This is the outer half of the housing over a leg exoskeleton's left hip drive; the patient's side is a separate half. Measure down the thigh from the hip axis, and outward from the seam between the halves. The drive reaches 59 mm outward and has a 46 mm radius round the axis.

The inner half brings M3 screws at 62 and 154, about 56 mm either side of centre. At the rear edge it has socket tabs, 26 mm wide and 36 mm high, at 12, 38 and 132. A knee cover, up to 108 mm wide and 63 mm high, slides inside; its rim stands between 160 and 280, and at the shortest setting its cable plug arrives at the rear near 286, centred 14 mm above the seam and 20 mm across the corners of its socket's hexagon. A shield-shaped light ring, 9 mm wide and 2 mm thick, lies flush over lamps at the axis, and a 14 mm status strip sits in the front edge, 21 mm above the seam. Clinic staff wipe it daily. We need 60 a year.

Sixty a year doesn't justify a mould for a shape with this many details, so it is sintered in PA12, smoothed and painted for wiping.

The shell is 2.5 mm thick. It stands 67 mm above the seam, which leaves 5.5 mm over the drive, and is 124 mm wide at the hip, tapering to 116 mm. It ends at 285 mm, so the knee cover's rim is still 5 mm inside at the longest setting, except at the rear notch. The gap above the knee cover is about 1 mm, so the paint there must stay thin.

- Four posts, webbed to the walls, take melted-in M3 inserts.
- Notches 0.3 mm wider on each side clear the socket tabs. Another at the rear of the lower end lets the knee's plug pass on a short thigh. It starts at 274 mm, which clears the plug's socket by 2 mm and, on a thigh set near its longest, leaves at most a 6 mm slot, 36 mm high. Started at 245 mm, it would leave up to 35 mm of the inside open there to fingers and cleaning fluid.
- The light ring lies in a 2 mm groove with a thickened floor, cut through to the lamps except for two 8 mm bridges that hold the middle. At the ring's two upper corners the face already rounds off, so a flat ring would stand up to 0.4 mm proud there. The ring's designer is asked to have its top sanded to the face's curve at those corners, from nothing at 39 mm from the axis to 0.4 mm at the edge, before it is glued in.
- A slot through the wall takes the status strip. It is 0.3 mm larger on each side, and the strip's glue fills the gap. Sintering and paint can use up a gap of 0.05 mm, and then the strip might not go in.

The outer face also has a shallow panel, 1.2 mm deep at its upper end and 0.7 mm at its lower end, which leaves at least 1.3 mm of wall.

The part in CadQuery (millimetres):

```python
"""Left hip cover."""

import math
import cadquery as cq

ROWS = [(0, 62, 67), (60, 62, 67), (140, 61, 67), (220, 59, 66.5), (285, 58, 66.5)]  # x, half width, top
LOW = -22.5
POSTS = (62, 154)
SOCKETS = (12, 38, 132)
WALL, SHOULDER_R, EDGE_R, POST_D, POST_INSET = 2.5, 23, 7, 9, 5.5
TAB_W = 26
TAB_H = 36
SHIELD, LIGHT_RING_W, LIGHT_RING_T = [(-24, -38), (-37, 0), (-24, 38), (20, 27), (52, 0), (20, -27)], 9, 2
STRIP_Z = (21, 35)
STRIP_X = 22
STRIP_ARC = 55
RIM_BUMP_D, RIM_BUMP_AT = 11, (23, 9)  # on a cover's front: so far from its rim, and from its seam


def polar(r, angle):
    return r * math.cos(math.radians(angle)), r * math.sin(math.radians(angle))


def block(x, y, z):
    """A box between two x, two y and two z."""
    return (
        cq.Workplane("XY")
        .box(x[1] - x[0], y[1] - y[0], z[1] - z[0], centered=False)
        .translate((x[0], y[0], z[0]))
    )


def half_width(x):
    (x0, w0, _), (x1, w1, _) = next(pair for pair in zip(ROWS, ROWS[1:]) if x <= pair[1][0])
    return w0 + (w1 - w0) * (x - x0) / (x1 - x0)


def cover_section(x, half, high, inset):
    half, low, high = half - inset, LOW + inset, high - inset
    shoulder, edge = SHOULDER_R - inset, EDGE_R - inset
    return (
        cq.Workplane("YZ", origin=(x, 0, 0))
        .moveTo(edge - half, low)
        .hLineTo(half - edge)
        .tangentArcPoint((edge, edge))
        .vLineTo(high - shoulder)
        .tangentArcPoint((-shoulder, shoulder))
        .hLineTo(shoulder - half)
        .tangentArcPoint((-shoulder, -shoulder))
        .vLineTo(low + edge)
        .tangentArcPoint((edge, -edge))
        .close()
        .val()
    )


def cover_body(inset=0):
    """The skin of a cover, or the room that lies inset inside it."""
    body = cq.Solid.makeLoft([cover_section(x, half, high, inset) for x, half, high in ROWS])
    _, half, high = ROWS[0]
    round_end = (
        cq.Workplane("XY", origin=(0, 0, LOW + inset))
        .circle(half - inset)
        .extrude(high - LOW - 2 * inset)
        .faces(">Z").edges().fillet(SHOULDER_R - inset)
        .faces("<Z").edges().fillet(EDGE_R - inset)
        .intersect(block((-100, 0), (-100, 100), (-100, 100)))
    )
    return cq.Workplane(obj=body).union(round_end)


def shield(inset):
    outline = (
        cq.Sketch()
        .arc(SHIELD[0], SHIELD[1], SHIELD[2])
        .arc(SHIELD[2], SHIELD[3], SHIELD[4])
        .arc(SHIELD[4], SHIELD[5], SHIELD[0])
        .assemble()
        .vertices()
        .fillet(13)
        .reset()
        .wires()
        .val()
    )
    return outline.offset2D(-inset)[0]


def shield_ring(inset, span):
    ring = cq.Solid.extrudeLinear(
        shield(inset), [shield(LIGHT_RING_W - inset)], cq.Vector(0, 0, span[1] - span[0])
    )
    return cq.Workplane(obj=ring).translate((0, 0, span[0]))


def status_band(play):
    """The status window follows the hip cover's front edge up toward the top; it shares the light ring's lamps."""
    r = ROWS[0][1] - WALL / 2
    z = sum(STRIP_Z) / 2
    path = (
        cq.Workplane("XY", origin=(0, 0, z))
        .moveTo(STRIP_X + play, -r)
        .lineTo(0, -r)
        .threePointArc(polar(r, -90 - STRIP_ARC / 2), polar(r, -90 - STRIP_ARC))
        .line(*polar(1 + play, 180 - STRIP_ARC))
    )
    return (
        cq.Workplane("YZ", origin=(STRIP_X + play, -r, z))
        .rect(WALL + 20 * play, STRIP_Z[1] - STRIP_Z[0] + 2 * play)
        .sweep(path)
    )


end, top = ROWS[-1][0], ROWS[0][2]

# The outer half
cover = cover_body().cut(cover_body(WALL)).intersect(block((-100, 300), (-100, 100), (0, 100)))

posts = [(x, side * (half_width(x) - POST_INSET)) for x in POSTS for side in (-1, 1)]
web = POST_INSET - WALL / 2
cover = cover.union(cq.Workplane("XY").pushPoints(posts).circle(POST_D / 2).extrude(14))
cover = cover.union(
    cq.Workplane("XY")
    .pushPoints([(x, y + math.copysign(web / 2, y)) for x, y in posts])
    .rect(POST_D, web)
    .extrude(14)
)
cover = cover.cut(cq.Workplane("XY").pushPoints(posts).circle(2).extrude(8))

for x in SOCKETS:
    y = half_width(x)
    reach = (TAB_W + 0.6) / 2
    cover = cover.cut(block((x - reach, x + reach), (y - 6, y + 6), (0, TAB_H + 0.3)))

# Groove of the light ring, open to the lamps but for two bridges
cover = cover.union(shield_ring(-2, (top - 4, top - 2.2)))
cover = cover.cut(shield_ring(-0.2, (top - LIGHT_RING_T, top + 1)))
cover = cover.cut(shield_ring(2, (top - 8, top)).cut(block((-4, 4), (-50, 50), (top - 10, top + 2))))

x = end - RIM_BUMP_AT[0]
rim_bump = cq.Solid.makeCone(
    RIM_BUMP_D / 2 + 1,
    RIM_BUMP_D / 2 - 1,
    5,
    cq.Vector(x, 1 - half_width(x), RIM_BUMP_AT[1]),
    cq.Vector(0, -1, 0),
)
cover = cover.union(cq.Workplane(obj=rim_bump))

cover = cover.cut(
    cq.Workplane("XY", origin=(0, 0, top - 1.2))
    .polyline([(88, -26), (88, 26), (228, 22), (228, -22)])
    .close()
    .extrude(2.2)
    .edges("|Z")
    .fillet(16)
)
cover = cover.cut(status_band(0.3))  # room for sintering's spread and paint
cover = cover.cut(block((end - 11, end + 1), (50, 70), (0, TAB_H)))  # clears the knee's plug on a short thigh, opens 6 at most on a long one

result = cover
```
